What it's for: four cables, a bundle 19.3 mm across, run through the middle of a hollow motor shaft in a robot's elbow. This part keeps them off it.
- Datum: rear face of the steel cover behind the motor; z forward. The cover is 4 mm thick, with a 33.5 mm hole and three M4 threads on a 50 mm circle.
- Motor shaft: bore 36 mm, z 10 to 240, up to 2,600 rpm.
- Forearm hub: bore 33.5 mm, z 242 to 248, turns slowly through ±180°.
- The cables twist with the forearm and rub at both ends.
- It goes in from behind, and must come out that way.
- 200 a year.

The part stands still between a fast shaft and moving cables, so it should be smooth, light and harmless to both. I turn it from acetal hollow bar, which slides well on cable jackets and on the aluminium hub without grease.

It is 33 mm outside and 29 mm inside. That leaves 1.5 mm all round to the shaft, and almost 10 mm across for the bundle to twist in. A 2 mm wall alone would be limp over such a length, so the tube reaches 250 mm forward and its tip rests in the hub's bore with 0.25 mm of play. It is thus held at both ends.

At the rear a flange, 62 mm across and 4 mm thick, takes three M4 screws. All else is narrower than the hole in the cover, so the tube draws out rearwards. The mouths of the bore, where the cables bend, are rounded with a radius of 3 mm at the rear and 1 mm in front, and left smooth. A chamfer would leave two corners at each mouth, and the jackets would rub on them whenever the forearm turns. The front radius takes half of the 2 mm wall, so the tip's outside edge is chamfered by only 0.5 mm: that leaves 0.5 mm of flat face between the two, and no ridge.

CAD program (build123d, mm):

```python
"""Guide tube."""

import math
from functools import cache
from typing import NamedTuple
from build123d import *

PITCH = {3: 0.5, 4: 0.7, 5: 0.8, 6: 1, 8: 1.25, 10: 1.5, 12: 1.75, 16: 2, 20: 2.5}
TAP_DRILL = {3: 2.5, 4: 3.3, 5: 4.2, 6: 5, 8: 6.8, 10: 8.5, 12: 10.2, 16: 14, 20: 17.5}
CLEAR = {3: 3.4, 4: 4.5, 5: 5.5, 6: 6.6, 8: 9, 10: 11, 12: 13.5, 16: 17.5, 20: 22}
X, Y, Z = Vector(1, 0, 0), Vector(0, 1, 0), Vector(0, 0, 1)
CUT = Mode.SUBTRACT


class Holes(NamedTuple):
    """A set of like holes. Each place lies on the face, with its z pointing out of the material."""
    places: list
    d: float
    depth: float
    tapped: bool = False
    blind: bool = False
    fine: float = 0  # the pitch of a fine thread


def facing(way, x=0, y=0, z=0):
    """The plane through a point that looks along a main axis."""
    return Plane((x, y, z), x_dir=Y if abs(way.X) else X, z_dir=way)


def spots(plane, points):
    return [plane.location * Pos(*point) for point in points]


def polar(radius, angle):
    return radius * math.cos(math.radians(angle)), radius * math.sin(math.radians(angle))


def ring(plane, radius, count, start=0):
    return spots(plane, [polar(radius, start + 360 * k / count) for k in range(count)])


def clearance(places, size, depth):
    return Holes(places, CLEAR[size], depth)


GUIDE_R, GUIDE_BORE_R, GUIDE_L = 16.5, 14.5, 250  # radii of the tube and of its bore, and its length in front of the flange


def corners(points):
    """The edges of a closed outline. A third number rounds that corner, or chamfers it if negative."""
    ends = []
    for k, point in enumerate(points):
        here = Vector(*point[:2])
        back, on = ((Vector(*points[(k + step) % len(points)][:2]) - here).normalized() for step in (-1, 1))
        size, half = point[2] if len(point) > 2 else 0, math.radians(back.get_angle(on)) / 2
        leg = size / math.tan(half) if size > 0 else -size
        middle = here + (back + on).normalized() * (size / math.sin(half) - size) if size > 0 else None
        ends.append((here + back * leg, middle, here + on * leg))
    edges = []
    for (first, middle, last), following in zip(ends, ends[1:] + ends[:1]):
        if middle is not None:
            edges.append(Edge.make_three_point_arc(first, middle, last))
        elif first != last:
            edges.append(Edge.make_line(first, last))
        if (following[0] - last).length > 1e-6:
            edges.append(Edge.make_line(last, following[0]))
    return edges


def outline(points, plane=Plane.XY):
    face = Face(Wire(corners(points)))
    return plane * (face if face.normal_at().Z > 0 else -face)


def spun(points, plane=Plane.XY):
    """Section and axis for a revolve: (radius, height) points about the plane's normal."""
    return outline(points, Plane(plane.origin, x_dir=plane.x_dir, z_dir=-plane.y_dir)), Axis(plane.origin, plane.z_dir)


@cache
def drill_room(d, depth, is_tapped, blind):
    core, deep = (TAP_DRILL[d] / 2, depth + 3 * PITCH[d]) if is_tapped and blind else (d / 2, depth)
    floor = [(core, -depth)] * (core < d / 2) + [(core, -deep)] * (deep > depth) + [(0, -deep - 0.6 * core * blind)]
    with BuildPart() as room:
        revolve(*spun([(0, 0), (d / 2, 0), (d / 2, -depth), *floor]))
    return room.part


def drill(*sets):
    """Cuts sets of holes in the piece that is being built."""
    for holes in sets:
        room = drill_room(holes.d, holes.depth, holes.tapped, holes.blind)
        with Locations(*holes.places):
            add(room, mode=CUT)


EASE = -0.5
# The cables rub at both mouths of the bore, so these are rounded, and left smooth
GUIDE_TUBE = [(GUIDE_BORE_R, -4, 3), (31, -4, EASE), (31, 0), (GUIDE_R, 0), (GUIDE_R, GUIDE_L, EASE), (GUIDE_BORE_R, GUIDE_L, 1)]
GUIDE_SCREWS = clearance(ring(facing(-Z, z=-4), 25, 3, 30), 4, 4)

with BuildPart() as tube:
    revolve(*spun(GUIDE_TUBE))
    drill(GUIDE_SCREWS)

result = tube.part
```
